Four hooks clamp a plug-in box to its busway, each drawn down by an M6 bolt from below. Give the hook its thread. Only the bolt's head can be reached, so the thread must stay put on the hook, both while the bolt turns and when it is taken out.

The hook's foot is 3 mm thick and 12 mm wide, with a 6.6 mm hole for the bolt. From the hole's axis, the flat upper face runs 5.5 mm toward the hook's upright, where a bend begins, and 6.5 mm the other way. Crosswise, two hooks stand between walls 8.5 mm from the axis; the others have more room.

The bolt is tightened to 1.5 N m and pulls at most 1.5 / (0.2 x 0.006) = 1,250 N. The hook is bent soft; once complete it is hardened in oil, tempered and zinc plated. Dry indoor use. Quantity: 6,000 a year.

With no access for a second spanner, the thread has to be one with the hook. I make it a plain block, sawn from S355 flat bar, tapped M6 and welded on while the hook is soft. S355 is low in carbon, so it welds well and stays tough through the hook's oil quench. Hook and nut then go through furnace and zinc bath together.

The block is 11 mm wide, so its edge comes 5.5 mm from the axis, just where the hook's bend begins. Any wider, it would ride up on the bend and sit crooked.

Crosswise it is 16 mm long. It overhangs the 12 mm foot by 2 mm at each side, which leaves an inside corner for the weld, and keeps 0.5 mm from the nearest walls.

At 6 mm high it holds six turns of thread. The full pull shears them at only 1,250 / (π x 6 x 6) = 11 MPa.

The part in build123d (millimetres):

```python
"""Hook nut."""

from build123d import *

NUT_WIDE, NUT_LONG, NUT_HIGH = 11, 16, 6


def level(z):
    return Plane.XY.offset(z)


def pads(plane, high, size, *points, taper=0, mode=Mode.ADD):
    """Extrudes a circle (diameter) or a rounded rectangle (wide, long, radius) at each point."""
    with BuildSketch(plane) as faces, Locations(*points):
        RectangleRounded(*size) if isinstance(size, tuple) else Circle(size / 2)
    extrude(faces.sketch, high, taper=taper, mode=mode)


def holes(plane, size, *points, reach=6):
    """Cuts through the sheet that lies within reach of the plane."""
    pads(plane.offset(-reach), 2 * reach, size, *points, mode=Mode.SUBTRACT)


with BuildPart() as nut:
    Box(NUT_WIDE, NUT_LONG, NUT_HIGH, align=(Align.CENTER, Align.CENTER, Align.MIN))
    holes(level(0), 6, (0, 0))

result = nut.part
```
